Where two white ABS skirt panels of a robot meet, the joint is to be covered by a neat oval.

- Panels: 4 mm thick, flat here, with a gap of 0.8 mm between them.
- Together they leave an upright oval opening with round ends, 92 x 36 mm, half in each panel.
- The cap's face lies flush with the panels, and no light or dirt shows round it.
- Behind the panels only 3 mm is free, as the chassis plate's edge is there.
- One panel comes off for service, and the cap must stay with the other.
- Same white as the panels. Knocks from shoes and carts.
- 2000 a year.

At 2000 a year a small two-part mould makes sense, and ABS matches the panels and can be solvent glued to one of them.

The raised oval is 91.2 x 35.2 at its root, which leaves 0.4 mm all round there, and it stands 4 mm high to finish flush. Behind it a flange of 104 x 54 laps the panels by 6 mm at the ends and 9 mm at the sides. That closes the gap to light and gives the glue its area on the panel that keeps the cap. The flange is 2 mm thick, so 1 mm stays free to the chassis plate.

The oval is hollowed from behind to a 2 mm face. Walls are then about even and the visible side doesn't sink. Its sides have 2° of draft, and the front edge is rounded by 0.8 mm.

The model, in FreeCAD:

```python
"""Seam cap."""

import math

import FreeCAD as App
import Part
from FreeCAD import Vector

SKIRT_T = 4
CAP_W, CAP_H, CAP_PLAY = 36, 92, 0.4
CAP_FLANGE, CAP_WALL = (54, 104), 2

Z_DIR = Vector(0, 0, 1)


def slot(length, width, height, z):
    r, x = width / 2, (length - width) / 2
    outline = Part.Wire([
        Part.makeLine(Vector(-x, -r, z), Vector(x, -r, z)),
        Part.Arc(Vector(x, -r, z), Vector(x + r, 0, z), Vector(x, r, z)).toShape(),
        Part.makeLine(Vector(x, r, z), Vector(-x, r, z)),
        Part.Arc(Vector(-x, r, z), Vector(-x - r, 0, z), Vector(-x, -r, z)).toShape(),
    ])
    return Part.Face(outline).extrude(Vector(0, 0, height))


def tapered_slot(length, width, height, z, taper):
    """Slot that narrows upwards: a straight middle with half a cone at each end."""
    r1, x = width / 2, (length - width) / 2
    r2 = r1 - height * math.tan(math.radians(taper))
    section = Part.makePolygon([
        Vector(-x, -r1, z),
        Vector(-x, r1, z),
        Vector(-x, r2, z + height),
        Vector(-x, -r2, z + height),
        Vector(-x, -r1, z),
    ])
    middle = Part.Face(section).extrude(Vector(2 * x, 0, 0))
    half_cone = Part.makeCone(r1, r2, height, Vector(0, 0, z), Z_DIR, 180)
    right = half_cone.rotated(Vector(0, 0, 0), Z_DIR, -90).translated(Vector(x, 0, 0))
    left = half_cone.rotated(Vector(0, 0, 0), Z_DIR, 90).translated(Vector(-x, 0, 0))
    return middle.multiFuse([right, left]).removeSplitter()


def edges_at(part, z):
    return [e for e in part.Edges if abs(e.CenterOfMass.z - z) < 1e-4]


length, width = CAP_H - 2 * CAP_PLAY, CAP_W - 2 * CAP_PLAY

cap = slot(CAP_FLANGE[1], CAP_FLANGE[0], CAP_WALL, -CAP_WALL)
cap = cap.fuse(tapered_slot(length, width, SKIRT_T, 0, taper=2)).removeSplitter()
cap = cap.makeFillet(0.8, edges_at(cap, SKIRT_T))

pocket = tapered_slot(
    length - 2 * CAP_WALL, width - 2 * CAP_WALL, SKIRT_T, -CAP_WALL, taper=2
)
cap = cap.cut(pocket)
cap = cap.makeFillet(0.8, edges_at(cap, SKIRT_T - CAP_WALL))

result = cap
Part.show(result)
```
